Design the part that connects a stepper motor's six coils: opposite coils in series, the three phases in star, and three phase ends out to a header. It must need no hand wiring at 20,000 a year.

Datum: motor axis, y towards the connector.

- Coil terminals: twelve round 1 mm pins at radius 23.3, standing 24° each side of poles at 30°, 90° and every 60° on. All enter from below and are soldered.
- Support: five posts below. A sixth post, 2 × 1.2 mm at radius 24.2 on the +y axis, passes through to fix the angle.
- Header: three square pins of 0.64 mm, 3 mm apart, on the line y = −20.4, centred on x = 0.
- Room: an annulus 34.6 to 50.4 mm across, inside the 0.3 mm insulating film that lines the earthed rear shield.

Current is 0.9 A a phase from a 325 V bus. The surroundings are varnished and may reach 155 °C.

Twelve joints in fixed places suit a circuit board: it drops over all the pins at once, and its tracks make the series links and the star point. It is glass-reinforced polyimide, 1.2 mm thick, etched on both faces, drilled, plated and routed. Most FR4 is rated for only about 130 °C in continuous use, even where its glass transition is higher, and the surroundings may be 25 °C hotter. The tracks add about 3 °C at 0.9 A, so the order names a polyimide laminate rated for at least 160 °C.

A bare board would connect nothing, so the program draws the tracks too, 0.6 mm wide in 35 µm copper. The three series links cross one another. The tracks therefore run round the underside in three lanes, and on top a spoke leads from each terminal to a via in its lane. Different circuits lie at least 0.8 mm apart under solder mask, which suits 325 V.

The links count on six coils wound alike, each starting on the same side of its pole. A coil wound the other way would work against its partner.

The terminals are soldered on top and the header's pins below. The header and the five posts thus bear on bare laminate, clear of the copper.

The ring is 35.2 to 49.8 mm across, which leaves about 0.3 mm to the room on both sides and a 7.3 mm band for tracks. The terminal holes are 1.3 mm for 1 mm pins, so twelve pins with some scatter still enter together. They leave 0.95 mm to the outer edge.

The header's pins measure 0.91 mm across their corners, and their holes are 1.02 mm.

At the +y axis a notch of R1.4 opens through the edge and takes the sixth post. The terminals repeat every 60°, so without this notch the board could be soldered on in a wrong position.

CAD program (build123d, mm):

```python
"""Joining ring."""

import math
from build123d import *

POLES, FIRST_POLE = 6, 30
TERMINAL_AT, TERMINAL_ANGLE = 23.3, 24
POST_AT = 24.2
RING_D, RING_BORE, RING_T = 49.8, 35.2, 1.2
RING_KEY_ANGLE, RING_NOTCH_R = 90, 1.4
TERMINAL_HOLE = 1.3
HEADER_Y, HEADER_PITCH, HEADER_HOLE = -20.4, 3, 1.02

# Copper: arcs below in three lanes, spokes on top from the terminals, and vias where they meet
COPPER_T, TRACK_W = 0.035, 0.6
TERMINAL_LAND, HEADER_LAND = 2, 1.5
VIA_LAND, VIA_HOLE = 0.8, 0.4
INNER, MIDDLE, OUTER = 18.3, 19.8, 21.3
SPOKES = [(6, INNER), (54, INNER), (66, MIDDLE), (114, MIDDLE), (126, OUTER), (174, MIDDLE),
          (186, INNER), (234, MIDDLE), (246, OUTER), (294, MIDDLE), (306, OUTER), (354, OUTER)]
ARCS = [(INNER, 54, 186), (MIDDLE, 294, 426), (OUTER, 354, 486),  # opposite coils in series
        (MIDDLE, 114, 234),  # star point
        (INNER, 268, 366), (OUTER, 246, 261.6), (OUTER, 278.4, 306)]  # phase ends to the header


def polar(radius, angle):
    return radius * math.cos(math.radians(angle)), radius * math.sin(math.radians(angle))


def ring(d, bore, thickness):
    with BuildPart() as plain:
        with BuildSketch():
            Circle(d / 2)
            Circle(bore / 2, mode=Mode.SUBTRACT)
        extrude(amount=thickness)
    return plain.part


def arc_track(radius, start, end):
    with BuildSketch() as track:
        Circle(radius + TRACK_W / 2)
        Circle(radius - TRACK_W / 2, mode=Mode.SUBTRACT)
        Polygon((0, 0), polar(RING_D, start), polar(RING_D, (start + end) / 2), polar(RING_D, end), align=None, mode=Mode.INTERSECT)
    return track.sketch


POLE_ANGLES = [FIRST_POLE + k * 360 / POLES for k in range(POLES)]
TERMINAL_SPOTS = [polar(TERMINAL_AT, pole + side * TERMINAL_ANGLE) for pole in POLE_ANGLES for side in (-1, 1)]
HEADER_PINS = [(k * HEADER_PITCH, 0) for k in (-1, 0, 1)]
VIAS = [polar(lane, angle) for angle, lane in SPOKES]

with BuildSketch() as top_copper:
    with Locations(*TERMINAL_SPOTS):
        Circle(TERMINAL_LAND / 2)
    for angle, lane in SPOKES:
        with Locations(Location(polar((lane + TERMINAL_AT) / 2, angle), angle)):
            Rectangle(TERMINAL_AT - lane, TRACK_W)
    with Locations(*VIAS):
        Circle(VIA_LAND / 2)

with BuildSketch() as bottom_copper:
    for track in ARCS:
        add(arc_track(*track))
    with Locations((0, (HEADER_Y - INNER) / 2)):  # from the inner lane to the middle pin
        Rectangle(TRACK_W, -HEADER_Y - INNER)
    with Locations((0, HEADER_Y)):
        with Locations(*HEADER_PINS):
            Circle(HEADER_LAND / 2)
    with Locations(*VIAS):
        Circle(VIA_LAND / 2)

with BuildPart() as board:
    add(ring(RING_D, RING_BORE, RING_T))
    extrude(Pos(0, 0, RING_T) * top_copper.sketch, amount=COPPER_T, dir=(0, 0, 1))
    extrude(bottom_copper.sketch, amount=-COPPER_T, dir=(0, 0, 1))
    with Locations(*TERMINAL_SPOTS):
        Hole(TERMINAL_HOLE / 2)
    with Locations(polar(POST_AT, RING_KEY_ANGLE)):
        Hole(RING_NOTCH_R)
    with Locations((0, HEADER_Y)):
        with Locations(*HEADER_PINS):
            Hole(HEADER_HOLE / 2)
    with Locations(*VIAS):
        Hole(VIA_HOLE / 2)

result = board.part
```
